Where a brass rod of 5.95 mm leaves the palm of a robot hand, it needs a sliding guide in an aluminium deck. The deck has a 7.5 mm H7 bore under a spot face 8.6 mm wide, with about 2.5 mm of metal left below that face. Taking the spot face as zero, the rod's end withdraws to 1.9 mm below it with the finger closed and rises 10 mm from there; flats on the rod start 1.5 mm below its end, which has a 0.3 mm chamfer; the actuator's housing begins 5 mm below, and a link comes down to 1.7 mm above. The link leans, which presses the closed rod sideways with up to 55 N. Make 8,000 a year for greased, dry indoor running.

The hard case is the closed finger, when the rod's end has sunk 1.9 mm into the deck. A guide no longer than the deck would then hold almost nothing, so the bush reaches 4 mm below the spot face, and the 1.2 mm of full rod above the flats still bear: 55 / (6 x 1.2) = 8 MPa. That is light work for phosphor bronze.

The outside is drawn at 7.52 mm, but turn it to 7.5 s6, which is 7.523 to 7.532 mm: it then grips the H7 bore by 0.008 to 0.032 mm. A tapered nose starts it. A flange 8.4 mm across and 0.5 mm thick sets the depth on the spot face and stays clear of the link. Pressing closes the bore, so I cut it to 6.02 mm to end near 6.00.

Bore, outside and flange are turned in one chucking, which keeps the 0.75 mm wall even.

The model, in build123d:

```python
"""Guide bush. Z points up along the rod, and the deck's spot face, the brief's zero, lies at z = 43."""

import cmath
import math
from build123d import *

LEAD_IN = 0.3
BUSH_D, BUSH_FLANGE, BUSH_Z = 7.5, 8.4, (39, 43, 43.5)  # the flange seats on a spot face of the deck
BUSH_GRIP, BUSH_BORE = 0.02, 6.02  # 0.02 is the mean grip of H7/s6; pressing closes the bore to about 6


def turned(point, degrees):
    return point * cmath.rect(1, math.radians(degrees))


def angle(point):
    return math.degrees(cmath.phase(point))


def yz(point, *more):
    return (point.real, point.imag, *more)


def outline(plane, corners):
    """A face drawn anticlockwise round corners (u, v) and circles (u, v, r); a negative r is a hollow."""
    circles = [(complex(*c[:2]), c[2] if len(c) > 2 else 0) for c in corners]
    pairs = list(zip(circles, circles[1:] + circles[:1]))
    normals = [(b - a) / abs(b - a) * cmath.rect(1, -math.acos((r - s) / abs(b - a))) for (a, r), (b, s) in pairs]
    edges = []
    for k, ((a, r), (b, s)) in enumerate(pairs):
        before, after = normals[k - 1], normals[k]
        if r:
            sweep = angle(after / before) % math.copysign(360, r)
            edges.append(Edge.make_three_point_arc(*(yz(a + r * n) for n in (before, turned(before, sweep / 2), after))))
        edges.append(Edge.make_line(yz(a + r * after), yz(b + s * after)))
    return plane * Face(Wire(edges))


def spun(points):
    """The half section of a round piece, from (diameter, z)."""
    return outline(Plane.XZ, [(d / 2, z) for d, z in points])


GUIDE_BUSH = [(BUSH_D - 0.3, BUSH_Z[0]), (BUSH_D + BUSH_GRIP, BUSH_Z[0] + 0.5), (BUSH_D + BUSH_GRIP, BUSH_Z[1]), (BUSH_FLANGE, BUSH_Z[1]), (BUSH_FLANGE, BUSH_Z[2])]

with BuildPart() as bush:
    revolve(spun([(BUSH_BORE, BUSH_Z[0] + LEAD_IN), (BUSH_BORE + 2 * LEAD_IN, BUSH_Z[0]), *GUIDE_BUSH, (BUSH_BORE, BUSH_Z[2])]))

result = bush.part
```
